Two skids carry a 34 kg drone on the ground. Datum: the middle of the skid, distances along it.

- Leg fittings at ±80 and cross-tube fittings at ±176, all with a 16.1 bore. An M3 screw pins each of them: at the legs from below, 20° toward the outboard side; at the cross tubes from the outboard side.
- Rubber caps on both ends: 15.5 bore, 29 deep, floor at ±315. The aircraft should stand on these, at about ±301.
- Below the skid's axis the caps reach 15, the leg fittings 11 and the cross-tube fittings 12.
- Load: 83 N down at each leg when standing, 250 N in landing. The legs hold the skid nearly level where they join.
- Wet grass, grit and hard ground.
- 180 a year.

Standing on its ends, the skid must not sag until its fittings touch. The bores fix 16 mm outside, so the wall is what I can choose. With 2 mm, the 221 mm from leg to cap bends by 83 × 221³ / (3 × 71,000 × 2,199) = 1.9 mm, against 4 mm of room under the leg fittings.

In a hard landing the cross-tube fittings touch too, 96 mm from the leg. Of 250 N they take about 100 N, and the cap 150 N. At the leg's screw hole the section modulus is about 224 mm³, and the stress (100 × 96 + 150 × 221) / 224 = 191 MPa. Much above that, the leg fittings touch flat ground as well. I choose 7075-T6 for uneven ground, where a stone under one cap may take a leg's whole load: 250 × 221 / 224 = 247 MPa, and the skid yields at roughly 480 × 224 / 221 = 490 N. With the stone under a cross-tube fitting, it yields at roughly 480 × 224 / 96 = 1,100 N.

The tube is sawn to 630 mm, so that its ends meet the caps' floors, and chamfered 0.5 mm to push into them. Four 3.2 mm holes, each through one wall only, take the screws that place the fittings.

The part in OpenSCAD (millimetres):

```openscad
// Skid tube. z runs along it from one end, so that its middle is at 315; x points inboard, and y down.

$fn = 96;

END_LEAD = 0.5;

SPLAY = 20;
LEG_Y = 80;
CROSS_Y = 176;
SKID_D = 16;
SKID_L = 630;
SKID_WALL = 2;

// Each pilot hole: z, direction around the tube, diameter
SKID_HOLES = [
    for (s = [1, -1], hole = [[CROSS_Y, 180], [LEG_Y, 90 + SPLAY]])
        [SKID_L / 2 + s * hole[0], hole[1], 3.2]
];

module tube(d, wall, length, pilots) {
    difference() {
        rotate_extrude()
            polygon([
                [d / 2 - wall, 0],
                [d / 2 - END_LEAD, 0],
                [d / 2, END_LEAD],
                [d / 2, length - END_LEAD],
                [d / 2 - END_LEAD, length],
                [d / 2 - wall, length]
            ]);

        // Pilot holes go through one wall only, from the axis outwards
        for (p = pilots)
            translate([0, 0, p[0]])
                rotate([0, 90, p[1]])
                    cylinder(d = p[2], h = d);
    }
}

tube(SKID_D, SKID_WALL, SKID_L, SKID_HOLES);
```
